We need a small support inside a robot's pedestal. It holds a 25 mm cable bundle exactly on the vertical waist axis, 96 mm above the top of the steel foot plate that it stands on. Above this point the bundle twists 160° each way, so the support must not let it wander.

A bought P-clip grips the bundle. It takes one M6 x 12 screw through 3 mm of clip; its flat seat lies 14 mm from the bundle's centre, and the screw 21 mm to the side. The column's walls leave 70 mm to each side of the axis and 66 mm in front. A fitter reaches in from behind with one hand. Allow for a 200 N tug on the bundle in any direction. The pedestal is welded and powder coated. 300 a year.

The post only has to put one thread in the right place and stay stiff, so it is a flat piece of 10 mm S235, laser-cut and welded upright to the foot plate. It needs no bend and no screws of its own.

It is 40 mm wide. A 200 N tug at 96 mm gives 19 N m, and the section's 40 × 10² / 6 = 667 mm³ keeps that to 29 MPa at the foot. The M6 hole is tapped through the full 10 mm, which takes the 9 mm of screw left under the clip, and the fitter need not hold a nut behind the post. The top is a 20 mm radius about that hole, so no corner points at the cables. Tumbling takes off the burrs before welding, and the thread is masked when the pedestal is coated.

The model, in build123d:

```python
"""Clip post, drawn lying down: Y is up from the top of the foot plate. The clip seats on the face z = 0; the waist axis is at x = 21, z = -14."""

from typing import NamedTuple
from build123d import *

NZ = (0, 0, -1)
PITCH = {3: 0.5, 4: 0.7, 5: 0.8, 6: 1, 8: 1.25, 10: 1.5, 12: 1.75, 14: 2, 16: 2}
TAP_DRILL = {3: 2.5, 4: 3.3, 5: 4.2, 6: 5, 8: 6.8, 10: 8.5, 12: 10.2, 14: 12, 16: 14}


def facing(point, out):
    return Plane(origin=point, z_dir=out).location


class Holes(NamedTuple):
    """A pattern of like holes. kind: drill, ream or tap; sink: a counterbore (d, depth) or a countersink (d,)."""
    at: list
    out: tuple
    d: float
    depth: float
    kind: str = "drill"
    through: bool = False
    sink: tuple = ()

    def seats(self, lift=0):
        return [facing(p, self.out) * Pos(0, 0, lift) for p in self.at]

    def threads(self):
        return [{"male": False, "d": self.d, "pitch": PITCH[self.d], "from": p, "to": Vector(p) - Vector(self.out) * self.depth} for p in self.at]


COLUMN_T = 10
CLIP_POST_W, CLIP_POST_H = 40, 96
COLUMN_CLIP_TAP = Holes([(0, CLIP_POST_H, 0)], NZ, 6, COLUMN_T, "tap", True)


def half_section(*points):
    """The half section (radius, z) of a round piece."""
    with BuildSketch(Plane.XZ) as section:
        Polygon(*points, align=None)
    return section.sketch


def turned(*points):
    with BuildPart() as body:
        revolve(half_section(*points), Axis.Z)
    return body.part


def drill_size(holes):
    return {"tap": TAP_DRILL.get(holes.d), "ream": round(holes.d) - (0.2 if holes.d <= 13 else 0.5), "drill": holes.d}[holes.kind]


def drilled_depth(holes):
    """How deep the drill's full diameter goes: blind threads and reamed holes need room under the tool."""
    if holes.through or holes.kind == "drill":
        return holes.depth
    return holes.depth + (3 * PITCH[holes.d] if holes.kind == "tap" else 2)


def drill(*patterns):
    """Cuts patterns of holes into the part being built."""
    for holes in patterns:
        r, deep, pilot = holes.d / 2, drilled_depth(holes), drill_size(holes) / 2
        points = [(0, 0)]
        if len(holes.sink) == 2:
            points += [(holes.sink[0] / 2, 0), (holes.sink[0] / 2, -holes.sink[1]), (r, -holes.sink[1])]
        elif holes.sink:
            points += [(holes.sink[0] / 2, 0), (r, r - holes.sink[0] / 2)]
        else:
            points += [(r, 0)]
        points += [(r, -holes.depth)]
        if deep > holes.depth:
            points += [(pilot, -holes.depth), (pilot, -deep)]
        cutter = turned(*points, (0, -deep - (0 if holes.through else 0.6 * pilot)))
        with Locations(*holes.seats()):
            add(cutter, mode=Mode.SUBTRACT)


with BuildPart() as post:
    with BuildSketch():
        Rectangle(CLIP_POST_W, CLIP_POST_H, align=(Align.CENTER, Align.MIN))
        with Locations((0, CLIP_POST_H)):
            Circle(CLIP_POST_W / 2)
    extrude(amount=COLUMN_T)
    drill(COLUMN_CLIP_TAP)

result = post.part
```
